The deck of our underwater vehicle has a recess where the crew pulls a safety plug before touching the electrics. Design its floor. Ten a year.

Measure x to port from the centreline, y aft from the nose and z up. The recess is open above from the main beam out to x 208 and from y 902 to 1,203, with corners of about 117 mm radius. The beam's outer face is at x 78.35. A frame rib, 12.7 mm thick, crosses at y 1,031 and will be notched to carry the floor. Both are aluminium 6061 and painted.

The plug's socket is centred at x 150, y 1,075. Its 44 mm body hangs 45 mm down; its 74 mm flange rests at z 540, is 4 mm thick and has four M4 clearance holes on a 60 mm circle, on the diagonals. The screws are 8 mm long. Expect a 300 N pull from a gloved hand. The recess floods and drains with the hull.

Nothing here is heavily loaded: 300 N on four M4 screws is 75 N each. What sets the thickness is thread. The screws reach 4 mm past the flange, and a 4.76 mm plate holds all of that, tapped through, so no loose nuts are needed under a floor that nobody can reach.

I use 6061-T6 because the floor is welded to beam and rib of the same alloy. One edge lies straight along the beam, and the rib carries it underneath.

The outline is 7 mm larger than the deck's opening on its three free sides: it ends at x 215, y 895 and y 1,210. From above no gap shows, and a dropped screw lands on the plate. The outer corners have 100 mm radius, close to the opening's own.

The socket's hole is 45 mm, which gives its body 0.5 mm all round. Laser cutting makes outline and hole in one pass; the threads follow in a jig.

The part in FreeCAD (millimetres):

```python
"""Well floor."""

import math

import FreeCAD as App
import Part
from FreeCAD import Vector

PLATE = 12.7
LIGHT = 4.76
BEAM_X = 72
BEAM_OUT = BEAM_X + PLATE / 2
WELL_X, WELL_Y, WELL_TOP = 215, (895, 1210), 540
ISOLATOR = (150, 1075)
ISOLATOR_D = 44
ISOLATOR_SCREW = 30
UP = Vector(0, 0, 1)


def circle_of(d, count, z, start=0):
    angles = [math.radians(start + 360 * k / count) for k in range(count)]
    return [Vector(d / 2 * math.cos(a), d / 2 * math.sin(a), z) for a in angles]


def drill(places, d, depth):
    return [Part.makeCylinder(d / 2, depth, at, -UP) for at in places]


def isolator_screws(z):
    return [Vector(*ISOLATOR, 0) + at for at in circle_of(2 * ISOLATOR_SCREW, 4, z, start=45)]


def make_well_floor():
    """The floor of the recess in the port deck."""
    floor = Part.makeBox(WELL_X - BEAM_OUT, WELL_Y[1] - WELL_Y[0], LIGHT, Vector(BEAM_OUT, WELL_Y[0], WELL_TOP - LIGHT))
    corners = [e for e in floor.Edges if abs(e.Length - LIGHT) < 0.01 and abs(e.CenterOfMass.x - WELL_X) < 0.01]
    floor = floor.makeFillet(100, corners)
    bores = drill([Vector(*ISOLATOR, WELL_TOP)], ISOLATOR_D + 1, LIGHT)
    bores += drill(isolator_screws(WELL_TOP), 4, LIGHT)
    return floor.cut(bores)


result = make_well_floor()
Part.show(result)
```
